Visitors look into our robot's electronics hood from every side. This is its front and rear wall, the same piece twice.

Datum: the deck, and the middle of the wall. The lid rests on the wall's top edge, 156 mm up. The two side walls, 4 mm thick, butt against its inner face with their outer faces 87 mm to each side. At the foot, tapped M4 holes in a metal bar inside lie 40 mm to each side and 8 mm up; the bar is 16 mm high.

Cables cross the wall within 25 mm of the middle, between 20 and 85 mm above the deck. They stay plugged in when the hood is lifted straight up, all but the mast's own lead at the front: its plug on the deck is pulled first, and it goes up with the hood. The hood carries a mast, and a knock puts 70 N on each screw. Dry rooms, 20 a year.

It has to be clear, and it joins the other walls edge to face, so I take 4 mm acrylic, laser-cut to 174 x 156 mm and cemented to its neighbours.

The cables decide the shape. A closed hole would mean unplugging everything before the hood comes off. So the opening is a slot from the bottom edge, 60 mm wide and 100 mm high, and the wall simply lifts away over the harness. Its top is a full half circle of 30 mm radius, since a sharp inner corner is where acrylic starts to crack.

The slot leaves two feet, each 57 mm wide, with one 4.5 mm hole for an M4 screw. Between hole and slot there are nearly 8 mm of material. At 70 N the screw presses on the hole with about 4 MPa. The screws go in dry and lightly, because threadlocker cracks acrylic.

The part in OpenSCAD (millimetres):

```openscad
// End wall, drawn lying flat: Y is the height above the deck, and z = 0 the
// middle of its thickness. Its cable slot is open below, so that the hood lifts
// off the harness.

$fn = 96;
eps = 0.01;

CLEAR = 4.5;  // M4 clearance hole, ISO 273 medium
BOX_W = 174;
BOX_HIGH = 156;
BOX_T = 4;
CLEAT = 16;
CLEAT_WALL_SCREWS = 80;
WALL_PORT = [60, 100];  // cable slot: width, height

module cable_slot() {
    r = WALL_PORT[0] / 2;
    translate([0, WALL_PORT[1] - r])
        circle(r);
    translate([-r, -eps])
        square([WALL_PORT[0], WALL_PORT[1] - r + eps]);
}

module wall() {
    linear_extrude(BOX_T, center = true)
        difference() {
            translate([-BOX_W / 2, 0])
                square([BOX_W, BOX_HIGH]);
            cable_slot();
            for (side = [-1, 1])
                translate([side * CLEAT_WALL_SCREWS / 2, CLEAT / 2])
                    circle(d = CLEAR);
        }
}

wall();
```
